This part closes the outer end of the tailplane on our cargo drone and carries the elevator's outer hinge. It must come off with hand tools, because the elevator can only be drawn out sideways.

From the hinge line: the tailplane's trailing edge is 120 mm aft and 15 mm down, and the chord at the tip is 400 mm, about 55 mm deep at most. The spar, a tube 70 mm long in the chord and 32 mm high, ends here. Its centre is 191 mm forward and 7 mm up, and it has a solid end that can be drilled and tapped. The hinge is a plain bush, 10 mm outside, pressed in. The elevator ends 1.5 mm inboard of your part. The skins end 3 mm inboard, and sealant fills that gap.

The hinge load is about 250 N, up or down. Rain and sun; 120 a year, for both tips.

The hinge load acts 191 mm behind the spar, so the part is a short cantilever: 250 N x 0.191 m = 48 N m at its fixing. A flat 5 mm plate in 6061 bears that edge-on with ease.

I laser-cut it to the tailplane's full outer profile, so it closes the end without a separate cap. The last 10 mm of the trailing edge is cut off, where the point would be too sharp to handle or paint.

Two 9 mm holes, 40 mm apart on the spar's centre, take M8 screws into its solid end. Friction should hold the moment; if it slipped, each screw would bear 48 / 0.04 = 1.2 kN from the moment, and the rear one half of the 250 N on top, 1.3 kN in all. Undoing the two frees the elevator's outer end.

The hinge hole is reamed to 10 mm for the bush. The plate is flat and plain on both faces, so the same piece turned over fits the other tip. Its cut edges stay square.

The model, in CadQuery:

```python
"""Tailplane tip rib, laid flat: x runs aft along the chord, y up from it, z outboard at the port tip.

The origin is the point of the trailing edge, before it is cut off; the hinge line lies at x = -119.7, y = 8.1.
In the aircraft the chord slopes 3.3 degrees down toward the tail, so the brief's level and upright measures are turned by that much here.
"""

import math
import cadquery as cq

CLEAR = {3: 3.4, 4: 4.5, 5: 5.5, 6: 6.6, 8: 9, 10: 11}
SIDES = (1, -1)  # aft and forward of the spar's centre
TAIL_FOIL = {1: (0.065, 0.28, 0.62, 0.195), -1: (0.036, 0.07, 0.25, 0.057)}
TAIL_SPAN, TAIL_ROOT_CHORD, TAIL_TIP_CHORD, TAIL_EDGE, TAIL_Z = 3000, 530, 400, 2900, 2678
TAIL_INCIDENCE = math.degrees(math.atan(TAIL_FOIL[-1][3]))  # flat undersides lie level
TAIL = cq.Location((TAIL_EDGE, TAIL_Z, 0), (0, 0, 1), -TAIL_INCIDENCE)  # chord plane, from the trailing edge
HINGE_RIB = 5
FLAP_CHORD = 120
TAIL_SPAR, TAIL_SPAR_Y, TAIL_SPAR_FOOT = (70, 32, 3), 2590, 2684
TIP_SCREW = 20


def foil_point(foil, side, t):
    """A point of one side in chords: t is 0 at the nose, 1 where the straight run begins."""
    nose, shoulder, run, slope = foil[side]
    a, b, c = 3 * t * (1 - t) ** 2, 3 * t * t * (1 - t), t**3
    return b * shoulder + c * run, a * nose + b * slope * (1 - shoulder) + c * slope * (1 - run)


def foil_side(foil, side, lead, chord):
    """The curved part of one side, from the nose to the straight run."""
    points = [foil_point(foil, side, k / 14) for k in range(15)]
    return cq.Edge.makeSpline(
        [cq.Vector(lead + x * chord, side * y * chord, 0) for x, y in points],
        parameters=list(range(len(points))),
    )


def foil_wire(foil, lead, chord, cut):
    """The section, laid flat, with the last of its trailing edge cut off."""
    upper, lower = (foil_side(foil, side, lead, chord) for side in SIDES)
    top, bottom = (cq.Vector(lead + chord - cut, side * foil[side][3] * cut, 0) for side in SIDES)
    return cq.Wire.assembleEdges([
        upper,
        cq.Edge.makeLine(upper.endPoint(), top),
        cq.Edge.makeLine(top, bottom),
        cq.Edge.makeLine(bottom, lower.endPoint()),
        lower,
    ])


def tail_cut(x):
    chord = TAIL_ROOT_CHORD - (TAIL_ROOT_CHORD - TAIL_TIP_CHORD) * abs(x) / (TAIL_SPAN / 2)
    return -chord, chord


BUSH_OD = 10
FLAP_TILT = math.degrees(math.atan(TAIL_FOIL[1][3]) - math.atan(TAIL_FOIL[-1][3])) / 2
ELEVATOR_AXIS = cq.Location((0, 0, 0), (0, 0, 1), -FLAP_TILT) * cq.Location((-FLAP_CHORD, 0, 0))
TAIL_TIP = TAIL_SPAN / 2 - HINGE_RIB


def in_rib(surface, y, z):
    """Where a level, spanwise tube at y, z lies in the ribs of a wing or tailplane."""
    return surface.inverse * cq.Location((y, z, 0))


TAIL_SPAR_Z = TAIL_SPAR_FOOT + TAIL_SPAR[1] / 2

section = (
    cq.Sketch()
    .face(foil_wire(TAIL_FOIL, *tail_cut(TAIL_TIP), 10))
    .push([in_rib(TAIL, TAIL_SPAR_Y + s * TIP_SCREW, TAIL_SPAR_Z) for s in SIDES])
    .circle(CLEAR[8] / 2, mode="s")
    .reset()
    .push([ELEVATOR_AXIS])
    .circle(BUSH_OD / 2, mode="s")
    .reset()
    .clean()
)

result = cq.Workplane("XY").placeSketch(section).extrude(HINGE_RIB)
```
